When a strobe light is serviced, its 190 mm long, 1.6 mm thick driver board should slide out of the housing together with the end cover, and this piece ties the two together. From the cover's inner face and the board's underside, the board has two 3.2 mm holes 28 mm apart, 7 mm from the cover, and the cover has two M3 threads, 7 mm deep and 14 mm apart, 4 mm below the board; both pairs are centred on the housing. The piece must pass a 40 mm wide opening in the cover's gasket and stay above the housing's back wall, 9.5 mm below the board, in a chamber sealed against dust; no fitter's lean reaches it, only the pull on the board in its grooves, and 300 are needed a year.

Board and cover stand at right angles, so the link is a small block with screws in two directions. I mill it from 6061-T6, 14 x 36 x 8 mm. It stays bare, since it lives in a sealed chamber.

The 36 mm width takes the board's two M3 threads, 28 mm apart, and passes the gasket's opening with 2 mm on each side. The 14 mm length puts those threads in its middle, 7 mm from the cover.

Two 3.4 mm holes run lengthwise, 14 mm apart, for M3 x 20 screws that enter the cover by 6 mm. They lie between the board's threads, with 3.8 mm of metal to each.

The 8 mm height leaves 1.5 mm to the housing's wall. It also centres the long screws 4 mm below the board, so their 5.5 mm heads clear its underside by 1.25 mm. The board's M3 x 8 screws enter by 6.4 mm and don't come out below.

The part in OpenSCAD (millimetres):

```openscad
// Driver block, centred on the origin: the cover's inner face lies at x = 7, the board's underside at z = 4.

$fn = 96;

DRIVER_HOLES = 28;
DRIVER_BLOCK = [14, 36, 8];
DRIVER_BLOCK_HOLES = 14;
CLEAR_3 = 3.4;
eps = 0.01;

module pair(apart) {
    for (x = [-apart / 2, apart / 2])
        translate([x, 0, 0]) children();
}

difference() {
    cube(DRIVER_BLOCK, center = true);

    rotate([0, 0, 90])
        pair(DRIVER_HOLES)
            cylinder(d = 3, h = DRIVER_BLOCK[2] + 2 * eps, center = true);

    rotate([90, 0, 90])
        pair(DRIVER_BLOCK_HOLES)
            cylinder(d = CLEAR_3, h = DRIVER_BLOCK[0] + 2 * eps, center = true);
}
```
